A robot's lower arm is helped by a spring rod, whose eye sits between two cast lugs on the arm. Design the pin that joins them.

Depths are from the outer lug's outer face.
- Outer lug: 0 to 26 mm. Gap: 26 to 62 mm. Inner lug: 62 to 106 mm, with another part right behind it.
- Both lugs are reamed to 20 mm in one line.
- The eye is 25 mm wide, centred in the gap, with a 20 mm bore.
- An M5 set screw enters the inner lug from the side, at a depth of 78 mm.
- The spring pulls with up to 5 kN, and still with about 1.1 kN when the arm stands upright. A jack screw, in place of the cap on the rear of the spring's drum, can then hold the rod out.
- The arm turns by up to 227° against the rod, thousands of times a day.
- The pin goes in from outside and must come out the same way for service.
- 1,500 a year.

Constant turning under load means wear, so the surface must be hard and the core tough. The pin is turned from 16MnCr5, case hardened and ground to 19.97 mm. That slides into the 20 mm lugs by hand.

It reaches 96 mm deep. This puts 34 mm into the inner lug, 25 mm of it at full diameter, and keeps 10 mm from the part behind. A 25 mm head, 4 mm high, stops it at the outer face, and the tip is tapered for entry. A groove 6 mm wide and 17 mm across lies at 78 mm, where the set screw drops in. For service, stand the arm upright, block it, and hold the rod out with the jack screw until the eye is loose on the pin: freed under load, the rod would shoot back into the drum. Then loosen the set screw and the pin draws out.

If the pin sticks, a smooth head would give a puller no hold, and the inner end can't be reached. So the head has an M8 thread in its middle, 16 mm deep, for a slide hammer. The thread is masked while the pin is carburised, so that it doesn't turn brittle. Its drilled hole ends 14.5 mm below the outer face, 11.5 mm short of the gap, where the pin hardly bends.

The pin is loose in the lugs, so each is taken to bear 13 mm in from the gap, which is the middle of the outer one. Across the 36 mm gap, with the load spread over the eye's 25 mm, bending is 2,500 × (18 + 13 − 6.25) = 61,900 N mm. Over 782 mm³ that makes 79 MPa, which is little for this steel. The groove lies inside the lug, where less than a quarter of this moment is left.

CAD program (FreeCAD, mm):

```python
"""Crank pin. The outer lug's outer face is z = 0, and depths run to -z."""

import FreeCAD as App
import Part
from FreeCAD import Vector

BOND = 0.03                 # play of the pin in the lugs, on the diameter; it slides in by hand and is not bonded
CRANK_PIN = 20


def turn(section):
    """Revolves a half section of (r, z) about the z axis."""
    points = [Vector(r, 0, z) for r, z in section]
    face = Part.Face(Part.makePolygon(points + points[:1]))
    return face.revolve(Vector(0, 0, 0), Vector(0, 0, 1), 360)


PIN_RADIUS, PIN_GROOVE, PIN_GROOVE_AT = (CRANK_PIN - BOND) / 2, 8.5, -78      # a set screw stands in the groove, so the pin comes out for service
CRANK_PIN_SECTION = [(0, -96), (9, -96), (PIN_RADIUS, -93), (PIN_RADIUS, PIN_GROOVE_AT - 3), (PIN_GROOVE, PIN_GROOVE_AT - 3), (PIN_GROOVE, PIN_GROOVE_AT + 3), (PIN_RADIUS, PIN_GROOVE_AT + 3),
                     (PIN_RADIUS, 0), (12.5, 0), (12.5, 3.5), (12, 4), (0, 4)]
PULLER_THREAD_SECTION = [(0, -14.5), (3.4, -14.5), (3.4, -12), (4, -12), (4, 4), (0, 4)]      # M8, 16 deep, drawn at its full diameter; the 6.8 tap drill goes 2.5 deeper. Masked from the case

pin = turn(CRANK_PIN_SECTION).cut(turn(PULLER_THREAD_SECTION))

result = pin
Part.show(result)
```
